- Where: at the front of a robot hand, between the roots of its two fingers. It keeps the upper and lower plates apart there, and fills the gap so that food and small things don't get in.
- Measures: x forward from the wrist axis, y from the hand's middle.
- Plates: inner faces 11 mm above and below the middle, front edges at x = 102.2. Each has a countersunk hole for an M2.5 × 8 screw at x = 99, y = 0; the plates are 3 thick.
- The fingers pivot at x = 84, y = ±18. Fully open, the corners of their gear teeth come to x = 97, y = ±4.1, and their sides are about 31 mm apart at x = 107. Half open, these corners are at x = 94, y = ±1.8, and the sides about 21 mm apart at x = 106. Fully shut, their sides are about 12 mm apart at x = 104, and wider ahead of that.
- The covers' mouth is 23 mm high and ends at x = 105.
- A cup may be pushed against it with about 40 N.
- Touched by food, wiped daily; 20 a year.

The palm is a spacer and a plug in one, so its outline follows the moving fingers. At the back, x = 96.5, it is only 5.2 mm wide and passes between the gear teeth when the hand is open. It widens to 11 mm at the plates' edge and, with its corners rounded, to 12.4 mm just behind the front, x = 108, which nearly fills the gap between the shut fingers. The front stands 3 mm ahead of the covers, so a cup meets the palm and not their edge.

By itself it keeps food out only while the fingers are shut. Fully open, they leave about 9 mm on each side of its front, and 1 mm between its back and the gear teeth; half open, about 4 mm and 2.5 mm, so crumbs get in as far as the teeth. A wider palm would keep the fingers from shutting, so I ask the fingers' designer for a web on each finger. It fills the corner between the last gear tooth and the finger's inner side, as high as the finger, out to 18.5 mm from the pivot. Shut, it clears the other finger's teeth by 0.5 mm.

The palm's back corners lie 19.9 mm from the pivots, so its shape suits the webs: the slit between them is 1.4 mm half open, and 1.7 mm fully open. Larger crumbs then stop at the webs, in the open spaces beside the palm. Finer ones and sauce still get through to the teeth, so these gaps must be brushed out with a thin brush at the daily wipe, with the hand half open and the power off. Whether that will do, or the finger roots need a soft boot as well, is for the lead engineer to choose.

I choose acetal: it wipes clean, needs no coating, and a finger that brushes it slides past without harm. The load is small, 40 N pressing it back against two screws.

The shape is the same at every height, so it is milled as a 22 mm high prism with rounded corners. It fits between the plates and leaves 0.5 mm to the mouth above and below. One M2.5 thread in each end, 6.5 mm deep, takes the plates' screws, which reach 5 mm in.

CAD program (CadQuery, mm):

```python
"""Palm."""

import math
import cadquery as cq

PITCHES = {2.5: 0.45}
RUN_OUT = 2.5  # pitches of core hole under a blind thread

HAND_PLATE = (11, 14)
PALM_SCREW, PALM = 99, (96.5, 102.2, 108, 5.5)  # its back, step, face and half width


def tap_cutter(size, depth, origin):
    """A blind tapped hole, with its mouth at the origin and its metal below."""
    r, cone = size / 2, math.tan(math.radians(31))
    core, end = r - PITCHES[size] / 2, depth + RUN_OUT * PITCHES[size]
    return (
        cq.Workplane("XZ", origin=origin)
        .polyline([(0, 0), (r, 0), (r, -depth), (core, -depth), (core, -end), (0, -end - core * cone)])
        .close()
        .revolve(360, (0, 0), (0, 1))
    )


back, step, face, half = PALM
corners = [(back, 2.6), (step, half), (face, half + 1)]
palm = (
    cq.Workplane("XY")
    .polyline(corners + [(x, -y) for x, y in reversed(corners)])
    .close()
    .extrude(HAND_PLATE[0], both=True)
)
palm = palm.edges("|Z").edges("<<X[1]").fillet(2)
palm = palm.edges("|Z").edges("<X").fillet(1)
palm = palm.edges("|Z").edges(">X").fillet(1.5)

hole = tap_cutter(2.5, 6.5, (PALM_SCREW, 0, HAND_PLATE[0]))
palm = palm.cut(hole).cut(hole.mirror("XY"))

result = palm
```
